An artificial forearm hangs on the elbow and needs a soft strap behind the joint to stop it sliding off. Measure from the arm's centre plane, on the line through the two fixing points. On one side the strap turns on an 8 mm round boss, in a gap from 36.8 to 38.9 mm. On the other it is held by a stud with a 4.6 mm neck and a 9 mm head; the groove runs from 43.45 to 45.05 mm. The back of the elbow lies about 40 mm behind the line. Straightening the arm lengthens the strap's path by a third, and the pull should stay near 10 N or less. The wearer undoes the stud end with one hand and needs about 10 mm of adjustment each way. It touches sweaty skin. 150 are needed a year.

A third of stretch at so low a pull calls for a soft rubber that skin tolerates, so I take silicone of 30 Shore A. A strip 20 mm wide and 1.5 mm thick should pull with about 7 N, to be tested. That thickness also runs free in the 2.1 mm gap. In the 1.6 mm groove it has only 0.1 mm to spare, and sheet can come about 0.2 mm too thick: the groove then pinches it by 0.1 mm, which so soft a rubber takes, though it turns more stiffly on the stud.

The strip is laser cut flat from sheet and takes its loop when fitted, so it needs no mould. A 9 mm hole turns freely on the 8 mm boss. At the other end are three 5.6 mm holes, 9 mm apart, for adjustment. Each must stretch over the 9 mm head, which keeps the strap from slipping off by itself. The end runs 9 mm past the last hole's centre as a tab for the fingers. Both ends are rounded to 9 mm so that no corner digs in.

CAD program (OpenSCAD, mm):

```openscad
// Elbow band. Silicone of 30 Shore A: the straightened arm stretches it by a third, with 7 N.
// Origin on the arm's centre plane, on the line through boss and stud; the boss is toward -Y,
// the stud toward +Y, and the loop hangs toward -Z.

$fn = 96;
eps = 0.1;

WING_BOSS = 8;
BAND_WIDTH = 20;
BAND_DEPTH = 41;
BAND_END = 9;
BAND_THICK = 1.5;
BAND_Y = [-37, 43.5];
BAND_ROUND = 24;
BAND_HOLES = [9, 0, -9];
BAND_PLAY = 1;
STUD_NECK = 4.6;

near = BAND_Y[0];
far = BAND_Y[1];
tail = BAND_HOLES[0] + BAND_END;
out = BAND_THICK;

// The loop's filled side view (y, z), grown outward, with an open-ended top.
module bowl(grow, top) {
    hull() {
        for (y = [near + BAND_ROUND, far - BAND_ROUND])
            translate([y, BAND_ROUND - BAND_DEPTH])
                circle(BAND_ROUND + grow, $fn = 192);
        translate([near - grow, 0])
            square([far - near + 2 * grow, top]);
    }
}

// The band's front view, with a rounded end at the top, from y0 to y1.
module strap(end, y0, y1) {
    translate([0, y1, 0])
        rotate([90, 0, 0])
            linear_extrude(y1 - y0)
                hull() {
                    for (side = [-1, 1])
                        translate([side * (BAND_WIDTH / 2 - BAND_END), end - BAND_END])
                            circle(BAND_END);
                    translate([-BAND_WIDTH / 2, -BAND_DEPTH - out - 1])
                        square([BAND_WIDTH, 1]);
                }
}

// A hole through the band's thickness, from its inner or outer face at y toward -Y.
module hole(d, y, z) {
    translate([0, y + eps, z])
        rotate([90, 0, 0])
            cylinder(d = d, h = out + 2 * eps);
}

difference() {
    intersection() {
        rotate([90, 0, 90])
            linear_extrude(BAND_WIDTH + 2, center = true)
                difference() {
                    bowl(out, tail + 1);
                    bowl(0, tail + 2);
                }
        union() {
            strap(BAND_END, near - out - 1, 1);
            strap(tail, 0, far + out + 1);
        }
    }
    hole(WING_BOSS + BAND_PLAY, near, 0);
    for (z = BAND_HOLES)
        hole(STUD_NECK + BAND_PLAY, far + out, z);
}
```
